Left half of the fixed inner head of a toy dinosaur, which carries the electronics under a removable skull. Datum in mm: x back from the nose, y up, z out from the centre plane, where the right half joins. That half has bosses at (69.5, 102.5) and (70, 86) for 2.2 x 9.5 tapping screws, with Ø4.6 tips that stand 0.8 past the joint.

The neck passes the body's front wall, x 83.5 to 85.3, through an opening from y 70 to 80, 12.2 wide; the body closes round it from both sides. Six Ø0.8 leads run through the neck, and a collar clips over it at x 81.5 to 83.4. The skull slides on rearward, 12 degrees downward, and leaves z 19.9 inside. It offers a window edge to catch on, 4.6 behind (68.6, 97), at z 21. The window leans 19 degrees forward and has a Ø2.6 bar for a fin through that point. From the bar a groove 9.5 wide, its floor at z 21.1, runs back inside the skull along the slide.

Inside: a board 13 x 25 x 1 at y 80.2, x 42.5 to 55.5; a button, 8 x 3, rising through the top at x 52; its 3 mm rod at x 59, with a Ø5.6 spring standing at y 79. A holder for an infrared sender and receiver, 10 wide and 6 high, looks out along the skull's slope toward (18.7, 100.2); its flange, 12 x 8 x 1.4, starts 19.4 behind that point. Outside: a Ø18.5 eye spigot 1.8 deep at (50.5, 91.5), over a 0.5 film; its lens, Ø21.6, stands 3.8 out from the flank. The jaw's Ø3 pin is at (53, 70.5), its ear at z 15.4 to 17. 200,000 a year.

Splitting the head on its centre plane lets board, button and spring be laid into one half and shut in by the other. The shell is injection moulded ABS with 1.8 mm walls.

The flank lies at z 15.8, which leaves room under the skull for the lens and for a lug outside the jaw's ear. The lug has a Ø3.3 hole and ends at z 19.5, so closing the halves traps the jaw without screws.

The neck ends in a flange 2.4 mm thick and wider than the body's opening. Once the body is closed, the head cannot be pulled out. The eye's seat is 2.3 mm deep, for film and spigot together, with a Ø16.6 hole for the light.

A ribbed slot holds the board, and a shelf carries the spring. Two wells take the heads of the tapping screws. The skull then hides the lower one and about half of the upper, the rest of which lies open in the window, behind the fin. A sloped barb on the flank drops into the skull's window and catches its rear edge. The openings at the joint for jaw, infrared holder and neck lean 3 degrees where the mould shuts. Those for the button and its rod, 1.65 deep, lean as much: if they were straight, the mould's faces would rub there, wear and let flash through. The lean makes them 0.09 wider a side at the joint. The right half's designer is asked for the same lean, so that the edges meet.

The part in CadQuery (millimetres):

```python
"""Head left."""

import math
import cadquery as cq

WALL = 1.8
DRAFT = 1.0
SHUT_OFF = 3  # degrees: where a mould's core passes through a wall and shuts on the cavity
PLAY = 0.3  # running fits between mouldings, on the diameter
BARB_RETURN = 0.38
CORE_X = (83.5, 152)
WELL_D, WELL_FLOOR, BOSS_D, SCREW_HOLE_D = 4.8, 2.5, 4.6, 2.6
TIP_H = 0.8
TIP_PLAY = 0.1
NECK_Y, NECK_Z = (70, 80), 6
BOARD_T = 1.0
HEAD_Z, HEAD_TOP, HEAD_REAR = 15.8, 112, 77
EYE = (50.5, 91.5)
EYE_SEAT_D = 18.6
EYE_SPIGOT = 1.8
IRIS_T = 0.5
HEAD_SCREWS = [(69.5, 102.5), (70, 86)]
HOOD, SKULL_DRAW = (18.7, 100.2), -12  # the window on the forehead, and the slope along which the infrared pair looks out of it and the skull slides on
HOLDER = (3, 5)
HOLDER_ENDS = (5.4, 19.4, 20.8)
HEAD_BOARD_X, HEAD_BOARD_Y, HEAD_BOARD_W = (42.5, 55.5), 80.2, 25
BUTTON_X = 52
PUSH_ROD_X = 59
SPRING_Y = (79, 93)
JAW = (53, 70.5)
JAW_EAR_Z = (15.4, 17)
JAW_PIN_D = 3
FIN_BAR_Z = 21.4
FIN_BAR_LENGTH = 10
UPPER_FIN = (68.6, 97)
UPPER_FIN_RAKE = 19


def lean(depth, draft=DRAFT):
    return abs(depth) * math.tan(math.radians(draft))


def outline(points, inset=0.0, z=0.0):
    """A closed outline through corners (x, y) or (x, y, radius), moved in by inset, at the height z."""
    corners = [cq.Vector(p[0], p[1], z) for p in points]
    n = len(corners)
    hand = math.copysign(1, sum(corners[k - 1].cross(corners[k]).z for k in range(n)))
    ways = [(corners[(k + 1) % n] - corners[k]).normalized() for k in range(n)]
    inward = [cq.Vector(-w.y, w.x, 0) * hand for w in ways]
    corners = [c + (inward[k - 1] + inward[k]) * (inset / (1 + inward[k - 1].dot(inward[k]))) for k, c in enumerate(corners)]
    turns = [math.atan2(ways[k - 1].cross(ways[k]).z, ways[k - 1].dot(ways[k])) for k in range(n)]
    radii = [max(p[2] - inset * hand * math.copysign(1, t), 0.2) if len(p) > 2 else 0 for p, t in zip(points, turns)]
    legs = [r * math.tan(abs(t) / 2) for r, t in zip(radii, turns)]
    fits = [min(1, 0.96 * (corners[(k + 1) % n] - corners[k]).Length / (legs[k] + legs[(k + 1) % n] + 1e-9)) for k in range(n)]
    legs = [leg * min(fits[k - 1], fits[k]) for k, leg in enumerate(legs)]
    edges = []
    for k, c in enumerate(corners):
        if legs[k]:
            edges.append(cq.Edge.makeTangentArc(c - ways[k - 1] * legs[k], ways[k - 1], c + ways[k] * legs[k]))
        edges.append(cq.Edge.makeLine(c + ways[k] * legs[k], corners[(k + 1) % n] - ways[k] * legs[(k + 1) % n]))
    return cq.Wire.assembleEdges(edges)


def drafted(points, z0, z1, inset=0.0, draft=DRAFT):
    """The outline at z0, narrowing toward z1 by the draft."""
    return cq.Solid.makeLoft([outline(points, inset, z0), outline(points, inset + lean(z1 - z0, draft), z1)], True)


def notch(points, top):
    """An opening in a half shell's rim, of that outline at its top. It widens toward the parting, so that the mould shuts on a slope."""
    return drafted(points, top, -1, draft=-SHUT_OFF)


def box_outline(x0, x1, y0, y1, r=0):
    return [(x, y, r) if r else (x, y) for x, y in ((x0, y0), (x1, y0), (x1, y1), (x0, y1))]


def turned(profile, at=(0, 0)):
    """A solid of revolution about Z through corners (r, z)."""
    return cq.Workplane("XZ").polyline(profile).close().revolve(360, (0, 0, 0), (0, 1, 0)).translate((at[0], at[1], 0))


def peg(at, d, z0, z1, draft=0.0):
    """A round peg of diameter d at z0 that narrows toward z1 by the draft."""
    return turned([(0, z0), (d / 2, z0), (d / 2 - lean(z1 - z0, draft), z1), (0, z1)], at)


def faceted(facets, radius, wall=0.0):
    """The body behind flat facets (point, outward normal), its edges rounded; with wall, the room inside it."""
    body, depth = cq.Workplane("XY").box(600, 600, 600), max(radius, wall)
    for point, normal in facets:
        normal = cq.Vector(*normal).normalized()
        facet = cq.Plane(cq.Vector(*point) - normal * depth, normal=normal)
        body = body.cut(cq.Workplane(facet).rect(2000, 2000).extrude(1000))
    if radius > wall:
        shells = body.solids().val().shell([], radius - wall).Shells()
        body = cq.Workplane(obj=cq.Solid.makeSolid(max(shells, key=lambda s: s.Area())))
    return body


FIN_WINDOWS = [(-4.6, 4.6), (-6, 4.6)]  # from X, to X
GROOVE_Z, GROOVE_REACH = FIN_BAR_Z - 0.3, 1.8  # the floor of the grooves inside the skull that run off from the fins' bars, and their width at a bar's top


def fin_frame(at, rake):
    """X back along the cheek, Y along the bar that a fin clips onto."""
    return cq.Location((at[0], at[1], 0), (0, 0, rake))


def draw_frame(at):
    """X back along the way that the skull slides on."""
    return cq.Location((at[0], at[1], 0), (0, 0, SKULL_DRAW))


def screw_well(at, top):
    return turned([(0, -2), (SCREW_HOLE_D / 2, -2), (SCREW_HOLE_D / 2, WELL_FLOOR), (WELL_D / 2, WELL_FLOOR), (WELL_D / 2 + lean(top, 0.6), top + 3), (0, top + 3)], at)


def tip_recess(at, play=TIP_PLAY):
    return peg(at, BOSS_D + play, -1, TIP_H)


def rib(x0, x1, y0, y1, z, top):
    """A rib of that size at its tip z, which thickens toward the wall."""
    return drafted(box_outline(x0, x1, y0, y1), z, top, draft=-0.6)


def board_slot(ends, y, width):
    """With a lead-in at the tips of its ribs."""
    slot = box_outline(ends[0] - 0.1, ends[1] + 0.1, y - 0.05, y + BOARD_T + 0.05)
    return cq.Solid.makeLoft([outline(slot, inset, width / 2 + z) for inset, z in ((-0.4, -1.6), (0, -0.9), (0, 0.1))], True)


HEAD = [((0, HEAD_TOP, 0), (0, 1, 0.03)), ((0, 103.5, HEAD_Z), (0, 1, 1.3)), ((0, 0, HEAD_Z), (0, 0, 1)), ((37, 75.5, 0), (-0.16, -1, 0.03)), ((50, 78.6, HEAD_Z), (-0.16, -1, 0.9)),
        ((35.4, 78.7, 0), (-0.79, -0.62, 0.03)), ((30.6, 88, 0), (-0.88, 0.47, 0.03)), ((38, 90, HEAD_Z), (-1, 0, 1)), ((HEAD_REAR, 0, 0), (1, 0, 0.03)), ((73, 0, HEAD_Z), (1, 0, 0.8)), ((0, 0, -8), (0, 0, -1))]
NECK_FLANGE, COLLAR_X = 2.4, (81.5, 83.4)
NECK_END = CORE_X[0] + WALL + 0.2 + NECK_FLANGE
IRIS_Z = HEAD_Z - EYE_SPIGOT - IRIS_T
JAW_LUG_Z, JAW_LUG_R, JAW_ARCH = (JAW_EAR_Z[1] + 0.3, JAW_EAR_Z[1] + 2.5), 3.3, 74.2


def skull_catch():
    """The pad that runs in the groove behind an upper fin's bar, and the barb that drops into that fin's window."""
    slant, edge = math.radians(UPPER_FIN_RAKE - SKULL_DRAW), FIN_WINDOWS[0][1] - 0.05
    half = FIN_BAR_LENGTH / 2 * math.cos(slant) - 0.05
    pad = drafted(box_outline(5.7, 7.7, -half, half + GROOVE_REACH * math.sin(slant), 0.6), GROOVE_Z - 0.05, 6, draft=-0.6)
    side = [(1.8, 10), (2, GROOVE_Z - 0.2), (edge - 0.9, GROOVE_Z + 0.5), (edge - BARB_RETURN - 0.15, GROOVE_Z + 0.5), (edge, GROOVE_Z - 0.1), (edge + 1.4, GROOVE_Z - 0.2), (edge + 1.6, 10)]
    barb = (
        cq.Workplane("XZ").polyline(side).close().extrude(3, both=True)
        .intersect(drafted(box_outline(0, 8, -2, 2), 10, 23, draft=0.6))
        .solids().val()
    )
    return pad.moved(draw_frame(UPPER_FIN)), barb.moved(fin_frame(UPPER_FIN, UPPER_FIN_RAKE))


JAW_ARCH_OUTLINE = box_outline(JAW[0] - JAW_LUG_R - 0.2, JAW[0] + JAW_LUG_R + 0.2, 65, JAW_ARCH, 0.3)  # in the head's underside, where the mould reaches the jaw's lug


def head_skin():
    pad, barb = skull_catch()
    lug = [(-JAW_LUG_R, -JAW_LUG_R, JAW_LUG_R), (JAW_LUG_R, -JAW_LUG_R, JAW_LUG_R), (JAW_LUG_R, JAW_ARCH - JAW[1] + 2.2, 0.5), (-JAW_LUG_R, JAW_ARCH - JAW[1] + 2.2, 0.5)]
    skin = (
        faceted(HEAD, 2)
        # Neck, with a flange behind the body's front wall and a chin and a web before it
        .union(drafted(box_outline(70, NECK_END - 1, *NECK_Y), -1, NECK_Z))
        .union(drafted(box_outline(NECK_END - NECK_FLANGE, NECK_END, NECK_Y[0] - 1.4, NECK_Y[1] - 0.2), -1, NECK_Z + 2.6))
        .union(drafted(box_outline(HEAD_REAR - 1, CORE_X[0] - 0.1, NECK_Y[0] - 2, NECK_Y[0] + 1), -1, 4.6))
        .union(drafted(box_outline(HEAD_REAR - 1, COLLAR_X[0] - 0.1, NECK_Y[1] - 1, NECK_Y[1] + 3), -1, 1.2))
        # Lug for the jaw, the skull's catch, and the seat for iris and lens
        .union(drafted(lug, JAW_LUG_Z[1], 8, inset=0.05, draft=-0.6).translate(cq.Vector(JAW[0], JAW[1], 0)))
        .union(pad)
        .union(barb)
        .cut(peg(EYE, EYE_SEAT_D, IRIS_Z, HEAD_Z + 1))
        .cut(cq.Workplane("XY", origin=(0, 0, -100)).box(600, 600, 100, centered=(True, True, False)))
    )
    for at in HEAD_SCREWS:
        skin = skin.cut(screw_well(at, HEAD_Z))
    return skin


def head_room():
    """The inside of a head shell, with its openings."""
    (h, w), (_, flange, back) = HOLDER, HOLDER_ENDS
    x0, x1 = HEAD_BOARD_X
    arch, near, far = JAW[0] + JAW_LUG_R - 0.5, PUSH_ROD_X - 1.65, PUSH_ROD_X + 1.65
    room = faceted(HEAD, 2, WALL)
    for at in HEAD_SCREWS:
        room = room.cut(peg(at, 7, -1, HEAD_Z, draft=-0.6))
    room = (
        room
        .cut(peg(EYE, EYE_SEAT_D + 2.4, IRIS_Z - 1, HEAD_Z, draft=-DRAFT))
        .cut(drafted(JAW_ARCH_OUTLINE, -1, HEAD_Z, inset=-2.2, draft=-0.6))
    )
    for at in HEAD_SCREWS:
        room = room.union(tip_recess(at))
    return (
        room
        # Slot for the board, shelf for the spring, ribs with notches for the flange of the sensors' holder
        .cut(rib(x0 - 1.3, x1 + 1.3, HEAD_BOARD_Y - 1.3, HEAD_BOARD_Y + BOARD_T + 1.3, HEAD_BOARD_W / 2 - 1.5, HEAD_Z))
        .union(board_slot(HEAD_BOARD_X, HEAD_BOARD_Y, HEAD_BOARD_W))
        .cut(rib(PUSH_ROD_X - 3.2, PUSH_ROD_X + 3.2, SPRING_Y[0] - 1.3, SPRING_Y[0], -1, HEAD_Z))
        .cut(rib(14, back + 1.3, h + 0.2, h + 2.3, -1, HEAD_Z).moved(draw_frame(HOOD)))
        .cut(rib(14, back + 1.3, -h - 2.3, -h - 0.2, -1, HEAD_Z).moved(draw_frame(HOOD)))
        .union(drafted(box_outline(flange - 0.02, back + 0.02, -h - 1.05, h + 1.05), w + 1.1, -1, draft=-0.6).moved(draw_frame(HOOD)))
        # Openings: jaw, holder, neck, eye, button, and the push rod's, which runs into the jaw's
        .union(notch(JAW_ARCH_OUTLINE, JAW_LUG_Z[0]))
        .union(notch(box_outline(14.5, back + 2, -h - 0.02, h + 0.02), w + 0.05).moved(draw_frame(HOOD)))
        .union(notch(box_outline(72, NECK_END + 0.4, NECK_Y[0] + 2, NECK_Y[1] - 2), NECK_Z - 1.6))
        .union(peg(JAW, JAW_PIN_D + PLAY, JAW_LUG_Z[0] - 1, JAW_LUG_Z[1] + 1))
        .union(peg(EYE, EYE_SEAT_D - 2, IRIS_Z - 2, HEAD_Z + 1))
        .union(notch(box_outline(BUTTON_X - 4.15, BUTTON_X + 4.15, 108, 114), 1.65))
        .union(notch([(arch, 68), (far, 68), (far, SPRING_Y[0] + 1), (near, SPRING_Y[0] + 1), (near, JAW_ARCH + 1), (arch, JAW_ARCH + 1)], 1.65))
    )


result = head_skin().cut(head_room())
```
